Design the top of a welded stand that carries a palletizing robot, 200 a year. Measured from its middle, four legs of 140 mm square tube end under it at ±393 mm both ways, with rails between them along all four sides. The robot's cast base is 870 mm square. It rests on four corner feet, each 185 mm square, and on two small feet at the middle of the sides toward +Y and −Y, 375 to 435 mm out. It has sixteen holes for M20 screws, at 280 and 342 mm along each side and 398 mm out, both ways from the middle, and two for 16 mm dowels, which are pressed into this part, at (−320, −320) and (320, 320). A round cover of 604 mm must pass down through the part. The robot tilts its base with up to 23 kN m.

Flat feet, threads and a large opening call for one thick plate. It is cut from 25 mm S235, 930 mm square, which just covers the legs. The 620 mm opening passes the cover with 8 mm to spare all round.

Welding pulls such a plate out of flat, so the seats are milled afterwards. Only two strips are faced, 2 mm deep and 219 mm wide, along two opposite sides. All six feet of the base lie within them, so the rest can stay as rolled.

The sixteen M20 threads and the two dowel holes follow in the same state, through the remaining 23 mm. The tilting moment over the 796 mm between opposite rows puts 29 kN on four screws, about 7 kN each, which that thread length carries easily.

The part in build123d (millimetres):

```python
"""Riser top."""

import math
from collections import namedtuple
from build123d import *

DOWEL = (16, 40)
STOCK = 4
PITCH = {3: 0.5, 4: 0.7, 5: 0.8, 6: 1, 8: 1.25, 10: 1.5, 12: 1.75, 16: 2, 20: 2.5}
TAP_DRILL = {3: 2.5, 4: 3.3, 5: 4.2, 6: 5, 8: 6.8, 10: 8.5, 12: 10.2, 16: 14, 20: 17.5}
DRILL_POINT = 118
LEAD_IN = 0.8
RING_ROOM = 3.75
RISER_TOP = 930
RISER_PLATE = 23
RISER_SKIN, RISER_SEAT_W = 2, 220  # the top is 25 mm plate, faced after welding in two strips that carry the base's six feet
RISER_HOLE = 620  # the base's cover comes off through it
BASE_BOLT_EDGE = 398
BASE_BOLT_ALONG = (280, 342)
BASE_DOWELS = [(-320, -320), (320, 320)]
Z = Vector(0, 0, 1)


def level(z):
    return Plane.XY.offset(z)


def corners_of(w, h, r=None, at=(0, 0)):
    return [(at[0] + i * w / 2, at[1] + j * h / 2, *([] if r is None else [r])) for i, j in ((-1, -1), (1, -1), (1, 1), (-1, 1))]


def outline(corners, plane=Plane.XY):
    """A sketch of straight lines through corners (u, v) or (u, v, radius)."""
    points, runs = [Vector(*c[:2]) for c in corners], []
    for k, corner in enumerate(corners):
        p, radius = points[k], corner[2] if len(corner) > 2 else 0
        back, on = (points[k - 1] - p).normalized(), (points[(k + 1) % len(points)] - p).normalized()
        half = math.radians(back.get_angle(on)) / 2
        runs.append([p + back * radius / math.tan(half), p + (back + on).normalized() * (radius / math.sin(half) - radius), p + on * radius / math.tan(half)] if radius else [p])
    edges = []
    for run, following in zip(runs, runs[1:] + runs[:1]):
        edges += [Edge.make_three_point_arc(*run)] if len(run) == 3 else []
        edges.append(Edge.make_line(run[-1], following[0]))
    face = Face(Wire(edges))
    return plane * (face if face.normal_at().Z > 0 else -face)


def turned(profile, plane=Plane.XY):
    """A profile of (radius, height) or (radius, height, fillet), revolved about a plane's normal."""
    with BuildPart() as part:
        revolve(outline(profile, Plane(plane.origin, x_dir=plane.x_dir, z_dir=-plane.y_dir)), Axis(plane.origin, plane.z_dir))
    return part.part


def rod(d, z0, z1, plane=Plane.XY, bore=0):
    return turned([(bore / 2, z0), (d / 2, z0), (d / 2, z1), (bore / 2, z1)], plane)


Cut = namedtuple("Cut", "kind plane size depth points cored above beside", defaults=(0, ((0, 0),), 0, 0, 0))
FITS = ("bore", "seat", "ear")


def cutter(cut):
    """The room that one machined feature leaves, about its own origin."""
    if isinstance(cut.size, tuple):
        return Solid.extrude(outline(corners_of(*cut.size)), Z * (STOCK + 1))
    r, slope = cut.size / 2, math.tan(math.radians(90 - DRILL_POINT / 2))
    if cut.kind == "face":
        return rod(cut.size, 0, cut.above or STOCK + 1)
    if cut.kind == "tap":
        core, end = TAP_DRILL[cut.size] / 2, cut.depth + 3 * PITCH[cut.size]
        return turned([(0, 0), (r, 0), (r, -cut.depth), (core, -cut.depth), (core, -end), (0, -end - core * slope)])
    if cut.kind in ("drill", "ream"):
        return turned([(0, cut.above), (r, cut.above), (r, -cut.depth), (0, -cut.depth - r * slope)])
    if cut.kind == "groove":
        return rod(cut.size + 2 * RING_ROOM, -cut.depth, 0, bore=cut.size)
    if cut.kind in FITS:
        return turned([(0, 0), (r + LEAD_IN, 0), (r, -LEAD_IN), (r, -cut.depth), (0, -cut.depth)])
    return rod(cut.size, -cut.depth, cut.above)


def machine(cuts):
    """Cuts the machined features out of the part that is being built."""
    for cut in cuts:
        tool = cutter(cut)
        add([cut.plane.location * Pos(*point) * tool for point in cut.points], mode=Mode.SUBTRACT, clean=False)


BASE_BOLTS = [(i * a, j * b) for i in (-1, 1) for j in (-1, 1) for n in BASE_BOLT_ALONG for a, b in ((n, BASE_BOLT_EDGE), (BASE_BOLT_EDGE, n))]
RISER_SEATS = [(0, way * (RISER_TOP - RISER_SEAT_W + 2) / 2) for way in (-1, 1)]
RISER_TOP_CUTS = [Cut("face", level(RISER_PLATE), (RISER_TOP + 2, RISER_SEAT_W), 0, RISER_SEATS), Cut("tap", level(RISER_PLATE), 20, RISER_PLATE + 5, BASE_BOLTS),
                  Cut("ream", level(RISER_PLATE), DOWEL[0], RISER_PLATE + 3, BASE_DOWELS)]
Flat = namedtuple("Flat", "thickness corners holes windows cuts", defaults=((), (), ()))
RISER_TOP_FLAT = Flat(RISER_PLATE + RISER_SKIN, corners_of(RISER_TOP, RISER_TOP, 12), [(RISER_HOLE, [(0, 0)])], cuts=RISER_TOP_CUTS)
flat = RISER_TOP_FLAT

with BuildPart() as part:
    with BuildSketch():
        add(outline(flat.corners)) if isinstance(flat.corners, list) else Circle(flat.corners / 2)
        for d, points in flat.holes:
            with Locations(*points):
                Circle(d / 2, mode=Mode.SUBTRACT)
        for window in flat.windows:
            add(outline(window), mode=Mode.SUBTRACT)
    extrude(amount=flat.thickness)
    machine(flat.cuts)

result = part.part
```
